- Coloured surround for the speaker in a toy dog's chest; it also houses the grille and the speaker. 100,000 a year.
- Datum: the speaker's axis, zero at the nominal front, minus going inward. Angles run from straight up.
- It comes out through a 33.1 mm hole in the chest cover and must not be pulled through it.
- Grille, fitted from behind: body 28.4 mm across, flange 30 mm across from -3 to -5. The flange has five notches, 2.1 wide and open outward from radius 14.25, at 0, ±60 and ±120 degrees. Its slots must stay upright.
- A clamp plate 1.6 thick lies at -16 to -17.6. Its collar, 30 to 30.2 across, reaches forward to -5.15.
- Housing ribs 10 mm above and below the axis have slots 3.16 wide, from -14.5 to -17.7. They hold ring and clamp plate together, from 14.3 to 15.5 mm either side of the middle. Further out the ribs are solid, and the upper and lower ones stand 18.7 apart.

The ring has to be a visible colour, a stop for the grille and a housing, so I make it one ABS moulding in that colour, without paint.

The tube is 32.6 mm across at the front, which leaves 0.25 a side in the cover. Its wall is 1.2. At the back a 36 mm flange can't pass the 33.1 hole. The flange is 1.4 thick: with the 1.6 clamp plate it makes 3.0, for the 3.16 slots. At 10 mm off the axis its edge is 15.0 from the middle, so it enters the slots by 0.7.

Inside, a lip of 28.6 bore stops the grille's flange at -3. Behind it the bore is 30.2 and opens to 30.5 at the back, so one core draws out rearward. Five keys, 2 mm wide, stand in the grille's notches. The sixth place is empty, so the grille fits the ring only one way round. But a ring that is round outside could turn in the housing to any angle, and the slots with it. So its flange has four corners: a rectangle 35 wide and 18.4 high, centred on the axis, as thick as the flange and open over the bore. They stand between the housing ribs with 0.15 to spare above and below, and let the ring turn by no more than half a degree either way. A quarter turn out, they would also go in above and below the ribs, so the fitter lays the ring in with its slots upright. The front outer edge is rounded by 1.2 for small fingers.

The model, in FreeCAD:

```python
"""Speaker ring."""

import FreeCAD as App
import Part
from FreeCAD import Vector

# z is the speaker's axis and points forward, y is up
RING_D, RING_DEEP, RING_FLANGE_D, RING_FLANGE_T = 32.6, 16, 36, 1.4  # depth and flange
RING_CORNERS = (35, 18.4)  # width and height over the flange's corners, which stand between the housing ribs
GRILLE_D, GRILLE_FLANGE_D, GRILLE_STEP, GRILLE_DEEP = 28.4, 30, 3, 5
GRILLE_KEY, GRILLE_KEYS_AT = 2, (-120, -60, 0, 60, 120)  # keys in the ring keep the grille from turning in it

AXIS = Vector(0, 0, 1)

r, bore, back = RING_D / 2, GRILLE_FLANGE_D / 2 + 0.1, -RING_DEEP
section = [(GRILLE_D / 2 + 0.1, -0.6), (GRILLE_D / 2 + 0.1, -GRILLE_STEP), (bore, -GRILLE_STEP), (bore + 0.15, back),
           (RING_FLANGE_D / 2, back), (RING_FLANGE_D / 2, back + RING_FLANGE_T), (r + 0.15, back + RING_FLANGE_T), (r, -0.6)]
outline = Part.makePolygon([Vector(x, 0, z) for x, z in section + section[:1]])
ring = Part.Face(outline).revolve(Vector(0, 0, 0), AXIS, 360)
front_rim = [e for e in ring.Edges if isinstance(e.Curve, Part.Circle) and abs(e.Curve.Radius - r) < 0.01]
ring = ring.makeFillet(1.2, front_rim)

# the corners keep the ring upright
width, height = RING_CORNERS
corners = Part.makeBox(width, height, RING_FLANGE_T, Vector(-width / 2, -height / 2, back))
corners = corners.cut(Part.makeCylinder(r, RING_FLANGE_T + 2, Vector(0, 0, back - 1)))

key_from, key_to = GRILLE_D / 2 + 0.15, r - 0.5
key = Part.makeBox(GRILLE_KEY, key_to - key_from, GRILLE_DEEP - GRILLE_STEP + 0.5,
                   Vector(-GRILLE_KEY / 2, key_from, -GRILLE_DEEP))
keys = [key.rotated(Vector(0, 0, 0), AXIS, angle) for angle in GRILLE_KEYS_AT]

result = ring.multiFuse([corners] + keys).removeSplitter()
Part.show(result)
```
